This plate joins two piston rods to the table of a small air slide, stops its return and offers a tool face. From the slide's centre line and base, the rods lie 10 mm to each side at height 9, in bushings with a 6 x 5.7 mm neck between 9 mm flanges, the front flange 2.2 mm thick; the table's end has M3 threads 22.15 mm out at height 25 and a pocket from 18.5 mm (port side) to 19.3 mm, ceiling at 27; a fixed rail, 14 mm wide from height 18.2 to 27.2, reaches 7.2 mm past that end with its stopper. A stop pad with a 7 x 3 mm beaded stem sits at height 11.5, tools use M5 threads 19.5 mm out at height 16, the table is 50 mm wide and 32 high, stops give 500 N, and 2,000 are needed yearly.

The rail sets the thickness: 8 mm keeps its stopper's screw 0.8 mm behind the tool face, inside a 16 x 10.7 mm window. The plate is 6061-T6, milled from flat bar in two set-ups and anodised.

The rods hang in U-slots open at the bottom, so the bushings slip in from below. Each slot is 6.6 mm wide through a 5.5 mm web. This gives 0.3 mm freedom to each side and 0.2 mm along the rod. A 9.6 mm recess hides the front flange.

A stop on the pad pries the plate about its top edge at 31.5. The M3 screws share 500 x 20/6.5 = 1,540 N, which about 1.2 kN of tightening each can hold. Their heads lie in notches 3.4 mm deep, open to the sides.

Two pilots, 1.5 mm high, fit the corners of the table's pocket and place the plate. The pad's hole has a flat floor, an undercut for the bead, and a 2.5 mm hole behind it to drive out a worn pad.

CAD program (CadQuery, mm):

```python
"""End plate."""

import math
import cadquery as cq

M5 = 5
CLEAR = 3.4  # M3
COUNTERBORE = 6  # M3
LEAD = 0.3  # chamfer at the mouths of holes and seats, and on the edges of blocks
BURR = 0.2  # chamfer on the edges of the plate's front and back faces
HALF_W = 25
BORE_Y, BORE_Z = (-10, 10), 9
SEAT_PLAY = 0.1
TOP_Z = 32
TOP_CHAMFER = 2
POCKET_Y, CEILING_Z = 18.5, 27
PRELOAD_ROOM = 0.8  # the table's pocket reaches this much further out on the side away from the ports
POCKET_FAR = POCKET_Y + PRELOAD_ROOM
PLATE_SCREWS = [(side * (POCKET_FAR + HALF_W) / 2, 25) for side in (-1, 1)]  # low in the side walls, where the thrust can't pry the joint open
PLATE_T = 8
PLATE_Z = (4.5, 31.7)
WINDOW_W, WINDOW_Z, WINDOW_R = 16, (17.3, 28), 2.2  # the rail enters it
FORK_W, FORK_RECESS_W, FORK_WEB, FORK_LEAD = 6.6, 9.6, 5.5, 0.5  # U-slots for the floating bushings
FACE_THREADS = [(y, 16) for y in (-19.5, 19.5)]
PLATE_HEAD_DEPTH = 3.4  # notches for the screws' heads, open to the sides
PILOT_T, PILOT_W, PILOT_H, PILOT_R = 1.5, 6, 5, 1  # two pilots locate the plate in the corners of the table's pocket
PILOT_Y = ((PILOT_W + SEAT_PLAY) / 2 - POCKET_Y, POCKET_FAR - (PILOT_W + SEAT_PLAY) / 2)
PLATE_BUMPER_HOLE = 7
PLATE_BUMPER_Z = 11.5
KNOCK_OUT_D = 2.5  # a pin drives the worn bumper out
BUMPER_STEM_L = 3
BEAD, BEAD_W = 0.25, 1.1  # the foot of the pad's stem catches in a groove at the floor of its hole


def turned(profile):
    """A solid of revolution about x through (x, diameter)."""
    return (
        cq.Workplane("XY")
        .polyline([(x, d / 2) for x, d in profile])
        .close()
        .revolve(360, (0, 0, 0), (1, 0, 0))
    )


def plate_section(x, fork):
    """The end plate in (y, z), with U-slots of that width from its lower edge round the rods."""
    bottom, shoulder = PLATE_Z[0], TOP_Z - TOP_CHAMFER
    top = HALF_W - TOP_CHAMFER + TOP_Z - PLATE_Z[1]
    section = (
        cq.Workplane("YZ", origin=(x, 0, 0))
        .moveTo(-HALF_W, bottom + FORK_LEAD)
        .lineTo(-HALF_W + FORK_LEAD, bottom)
    )
    for y in BORE_Y:
        left, right = y - fork / 2, y + fork / 2
        section = (
            section.lineTo(left - FORK_LEAD, bottom)
            .lineTo(left, bottom + FORK_LEAD)
            .lineTo(left, BORE_Z)
            .threePointArc((y, BORE_Z + fork / 2), (right, BORE_Z))
            .lineTo(right, bottom + FORK_LEAD)
            .lineTo(right + FORK_LEAD, bottom)
        )
    return (
        section.lineTo(HALF_W - FORK_LEAD, bottom)
        .lineTo(HALF_W, bottom + FORK_LEAD)
        .lineTo(HALF_W, shoulder)
        .lineTo(top, PLATE_Z[1])
        .lineTo(-top, PLATE_Z[1])
        .lineTo(-HALF_W, shoulder)
        .close()
    )


window = (
    cq.Workplane("YZ")
    .center(0, sum(WINDOW_Z) / 2)
    .rect(WINDOW_W, WINDOW_Z[1] - WINDOW_Z[0])
    .extrude(PLATE_T)
    .edges("|X")
    .fillet(WINDOW_R)
)

head_notches = (
    cq.Workplane("YZ", origin=(PLATE_T, 0, 0))
    .pushPoints([(y + math.copysign(COUNTERBORE / 2, y), z) for y, z in PLATE_SCREWS])
    .slot2D(2 * COUNTERBORE, COUNTERBORE)
    .extrude(-PLATE_HEAD_DEPTH)
)

pilots = (
    cq.Workplane("YZ")
    .pushPoints([(y, CEILING_Z - PILOT_H / 2) for y in PILOT_Y])
    .rect(PILOT_W, PILOT_H)
    .extrude(-PILOT_T)
    .edges("|X")
    .fillet(PILOT_R)
    .faces("<X")
    .edges()
    .chamfer(LEAD)
)

screw_holes = cq.Workplane("YZ").pushPoints(PLATE_SCREWS).circle(CLEAR / 2).extrude(PLATE_T)

face_thread = turned([
    (0, 0),
    (0, M5 + 2 * LEAD),
    (LEAD, M5),
    (PLATE_T - LEAD, M5),
    (PLATE_T, M5 + 2 * LEAD),
    (PLATE_T, 0),
])

# a flat-bottomed hole with a groove at its floor
bumper_seat = turned([
    (0, 0),
    (0, PLATE_BUMPER_HOLE + 2 * LEAD),
    (LEAD, PLATE_BUMPER_HOLE),
    (BUMPER_STEM_L - BEAD_W, PLATE_BUMPER_HOLE),
    (BUMPER_STEM_L - BEAD_W, PLATE_BUMPER_HOLE + 2 * BEAD),
    (BUMPER_STEM_L, PLATE_BUMPER_HOLE + 2 * BEAD),
    (BUMPER_STEM_L, 0),
])

knock_out = turned([
    (0, 0),
    (0, KNOCK_OUT_D),
    (PLATE_T - LEAD, KNOCK_OUT_D),
    (PLATE_T, KNOCK_OUT_D + 2 * LEAD),
    (PLATE_T, 0),
])

plate = (
    plate_section(0, FORK_W)
    .extrude(FORK_WEB)
    .union(plate_section(FORK_WEB, FORK_RECESS_W).extrude(PLATE_T - FORK_WEB))
    .cut(window)
    .cut(head_notches)
    .faces("<X or >X")
    .edges()
    .chamfer(BURR)
    .union(pilots)
    .cut(screw_holes)
)
for y, z in FACE_THREADS:
    plate = plate.cut(face_thread.translate((0, y, z)))
plate = plate.cut(bumper_seat.translate((0, 0, PLATE_BUMPER_Z)))
plate = plate.cut(knock_out.translate((0, 0, PLATE_BUMPER_Z)))

result = plate
```
